- One side of a swinging link that lifts a robot's upper body. It takes the drive's torque and carries the knee pivot, 250 mm away.
- Datum: centre of the drive's output face; x outward, z toward the knee, y back.
- Drive output: 85 mm face with a 20 mm spigot 2 high, six M6 threads on a 60 mm circle, the first 30° from z, and a 4 mm dowel at z = −30 that stands out 5.
- Knee axle, at z = 250: 54 mm face, equal spigot, four M6 threads on a 42 mm circle at 45°.
- A cross-bar to the opposite cheek meets the inner face at y = −8 to 12, z = 146 to 194.
- A cover half is held on the rear edge at z = 115 and 205.
- Torque: 137 N m at rest, 229 at the peak.
- Room: 12 mm outward, 40 mm to each side of the pivots' line.
- 100 a year.

This cheek alone takes the drive's torque, so it is a stiff flat bar milled from 7075 and anodised: 10 mm thick, 76 wide, with round ends.

Between drive and cross-bar a pocket of 98 × 50 mm leaves a 3 mm web and two edges of 13 × 10 mm, which do the bending work. At the pocket's start the peak moment is 229 × 208 / 250 = 190 N m. With a second moment of area of 293,000 mm⁴ that gives 25 MPa.

Six M6 screws carry the torque by friction: 229 / (6 × 0.03) = 1.3 kN each. All M6 heads are sunk 4 mm and stand out 2, which just uses the room. A 20 mm bore centres the cheek at each pivot, and a sliding hole for the dowel fixes its angle.

Three M6 screws hold the cross-bar. The cover's M3 threads go into the rear edge, where the 13 mm beside the pocket leaves them enough metal.

CAD program (CadQuery, mm):

```python
"""Drive cheek. The cheek at +X takes the drive's output, the other a stub axle; both take one at the knee.
Here x = 0 is the middle of the link, so the drive's output face, the brief's datum, lies at x = 62; y and z are the brief's."""

import cadquery as cq

LINK = 250
LEAD_IN = 0.5
PILOT = 20
DOWEL_PLAY = 0.02
DOWEL_LEAD_IN = 0.4
M6_HOLE, M6_COUNTERBORE = 6.6, 11
M3, M3_PITCH = 3, 0.5
CHEEK_IN, CHEEK_OUT, CHEEK_R = 62, 72, 38
OUT_PCD, AXLE_PCD = 60, 42

inner = cq.Workplane("YZ", origin=(CHEEK_IN, 0, 0))
outer = cq.Workplane("YZ", origin=(CHEEK_OUT, 0, 0))
knee = cq.Workplane("YZ", origin=(CHEEK_OUT, 0, LINK))

# Plate, with a pilot bore at each joint
cheek = (
    inner.center(0, LINK / 2)
    .slot2D(LINK + 2 * CHEEK_R, 2 * CHEEK_R, 90)
    .extrude(CHEEK_OUT - CHEEK_IN)
    .copyWorkplane(outer)
    .pushPoints([(0, 0), (0, LINK)])
    .hole(PILOT)
    .faces("<X")
    .edges(cq.selectors.RadiusNthSelector(0))
    .chamfer(LEAD_IN)
)

# Dowel that clocks the cheek on the drive's output
cheek = (
    cheek.copyWorkplane(outer)
    .pushPoints([(0, -OUT_PCD / 2)])
    .hole(4 + DOWEL_PLAY)
    .faces("<X")
    .edges(cq.selectors.RadiusNthSelector(0))
    .chamfer(DOWEL_LEAD_IN)
)

# Screws into the drive's output, the stub axle and the bridge
cheek = (
    cheek.copyWorkplane(outer)
    .polarArray(OUT_PCD / 2, 0, 360, 6)
    .cboreHole(M6_HOLE, M6_COUNTERBORE, 4)
    .copyWorkplane(knee)
    .polarArray(AXLE_PCD / 2, 45, 360, 4)
    .cboreHole(M6_HOLE, M6_COUNTERBORE, 4)
    .copyWorkplane(outer)
    .pushPoints([(2, z) for z in (154, 170, 186)])
    .cboreHole(M6_HOLE, M6_COUNTERBORE, 4)
)

# Pocket in the outer face
pocket = (
    cq.Workplane("XY")
    .box(80 - (CHEEK_IN + 3), 50, 140 - 42, centered=(False, True, False))
    .edges("|X")
    .fillet(12)
    .translate((CHEEK_IN + 3, 0, 42))
)
cheek = cheek.cut(pocket)

# Threads for the link cover's screws, with the tap drill going on below
core = M3 - M3_PITCH
end = -8
floor = end - 2 * M3_PITCH
for z in (115, 205):
    thread = (
        cq.Workplane("XY", origin=((CHEEK_IN + CHEEK_OUT) / 2, CHEEK_R, z))
        .polyline([
            (0, 0),
            (M3 / 2, 0),
            (M3 / 2, end),
            (core / 2, end),
            (core / 2, floor),
            (0, floor - 0.3 * core),
        ])
        .close()
        .revolve(360, (0, 0, 0), (0, 1, 0))
    )
    cheek = cheek.cut(thread)

result = cheek
```
